Two folding blades and a rocking pin are held together at the hub of a drone's propeller. Design one half of the holder; two identical halves close on each other face to face. Datum: the hub's centre; x along the rocking pin, y along the blades, z up, in mm.

- Rocking pin: runs in flanged bushes of 10 outside diameter, entering from x = ±18; their 15 mm flanges stay outside.
- The yoke's cheeks stand at x = ±19.4.
- Blades: each turns about an upright M6 bolt at y = ±53. Its root is 36 across and, with its shims, fills 15 mm of height, set by a steel sleeve on the bolt.
- Rubber buffers press on the lower half at y = ±24.
- At 2,700 rpm each blade pulls outward with about 3.3 kN and lifts with 145 N, some 0.42 m out.
- Spray and dust. 40,000 a year.

Since the halves are alike, one die makes all 40,000. A380 is die-cast, and nothing is machined: the bolt holes are cored at 6.2 mm, and each half holds half of the bushes' bore.

The half is a plate 5 mm thick, 36 mm wide and 142 mm long. A central block, 31 mm long, reaches down to the joint. Where the two blocks meet, they set the 15 mm gap for the blade roots and enclose the bushes. The width leaves room for the bush flanges between the yoke's cheeks.

Between block and bolts the sides are scalloped to a 28 mm waist to save mass. There each plate takes half the outward pull, 1.65 kN. Lift bends the pair with about 57 N m, which is 2.8 kN at 20 mm between the plates. Together this gives roughly 4.5 kN / 140 mm² = 32 MPa. Even tripled at the edge of a bolt hole, that stays below the 140 MPa or so that A380 bears in fatigue.

Pockets in the block keep the casting's walls even.

The part in CadQuery (millimetres):

```python
"""Blade clamp. Half of the rocking clamp; two lie face to face round the bushes."""

import cadquery as cq

CAST_DRAFT = 1.5  # die castings
BUSH_D = 10
BLADE_PIVOT, CLAMP_HALF, CLAMP_GAP, CLAMP_T = 53, 18, 7.5, 5


def level(z):
    return cq.Workplane("XY", origin=(0, 0, z))


def panel(z, w, h, r, *spots):
    sketch = cq.Sketch().push(spots or [(0, 0)]).rect(w, h).reset().vertices().fillet(r).reset()
    return level(z).placeSketch(sketch)


end, top = BLADE_PIVOT + CLAMP_HALF, CLAMP_GAP + CLAMP_T

plate = panel(CLAMP_GAP, 2 * CLAMP_HALF, 2 * end, 16).extrude(CLAMP_T, taper=5)
waists = (
    level(CLAMP_GAP)
    .pushPoints([(x, y) for x in (-27, 27) for y in (-27, 27)])
    .circle(26 / 2)
    .extrude(CLAMP_T, taper=-5)
)
saddle = panel(CLAMP_GAP, 2 * CLAMP_HALF, 31, 2).extrude(-CLAMP_GAP, taper=CAST_DRAFT)
bush = cq.Workplane("YZ").circle(BUSH_D / 2).extrude(30, both=True)
pockets = panel(top, 25, 6, 2, (0, -9.5), (0, 9.5)).extrude(-8.5, taper=4)
recesses = panel(
    top, 4, 20, 1.5, *[(x, y) for x in (-11, 11) for y in (-BLADE_PIVOT + 2, BLADE_PIVOT - 2)]
).extrude(-1.5, taper=10)
pivots = (
    level(top)
    .pushPoints([(0, -BLADE_PIVOT), (0, BLADE_PIVOT)])
    .circle(6.2 / 2)
    .extrude(-CLAMP_T, taper=-CAST_DRAFT)
)

result = plate.cut(waists).union(saddle).cut(bush).cut(pockets).cut(recesses).cut(pivots)
```
